In our quadcopter a soft lithium pack lies under a circuit board, and a buzzer's two soldered leads point down at it. We need something that keeps them out of the pack if it bounces or swells.

Take the craft's axis as x = y = 0, with y toward the nose. The leads are at x = ±3.8, y = 0, and are clipped to stand less than 1 mm below the board. The pack is 37 mm wide and runs from y = -59 to 59. Its top is 4.1 mm under the board when new and 2.1 mm when swollen, and it slides in from the nose. The board's underside is free over x ±18, y -40 to 40. A landing can throw the 0.29 kg pack about. Quantity: 25 a year.

With only 2.1 mm over a swollen pack, the guard must be thin, yet thicker than the leads are long. EPDM rubber sheet 1 mm thick does both, once the leads are clipped to 0.5 mm, and leaves 1.1 mm for the pack to slide. Rubber insulates and has no hard edge to cut the pack's film.

The leads don't press into the sheet: each sits in a 3.5 mm hole, wide enough for its solder joint, so the sheet lies flat on the board. The pack then meets rubber all round the leads. But a 1 mm sheet can come 0.2 mm thin, and it gives when the pack hits it, so a lead that stands nearly 1 mm could still reach the pack. Clip both leads to 0.5 mm at most before the sheet goes on: their tips then lie at least 0.3 mm inside the unsqueezed sheet.

The sheet is 30 x 33.5 mm with 3 mm corners, and reaches from y = -30 to just ahead of the leads. It is cut from self-adhesive stock, so it needs no screws in a place where their ends would be a new danger.

CAD program (FreeCAD, mm):

```python
"""Battery guard. Rubber sheet under the top plate, thicker than the buzzer's clipped leads are long"""

import FreeCAD as App
import Part
from FreeCAD import Vector

GUARD_W, GUARD_FROM, GUARD_TO, GUARD_T, GUARD_HOLE_D = 30, -30, 3.5, 1, 3.5
BUZZER_PITCH = 7.6

guard = Part.makeBox(GUARD_W, GUARD_TO - GUARD_FROM, GUARD_T, Vector(-GUARD_W / 2, GUARD_FROM, 0))
corners = [e for e in guard.Edges if e.BoundBox.ZLength > GUARD_T / 2]
guard = guard.makeFillet(3, corners)
for x in (-BUZZER_PITCH / 2, BUZZER_PITCH / 2):
    guard = guard.cut(Part.makeCylinder(GUARD_HOLE_D / 2, GUARD_T + 2, Vector(x, 0, -1)))

result = guard
Part.show(result)
```
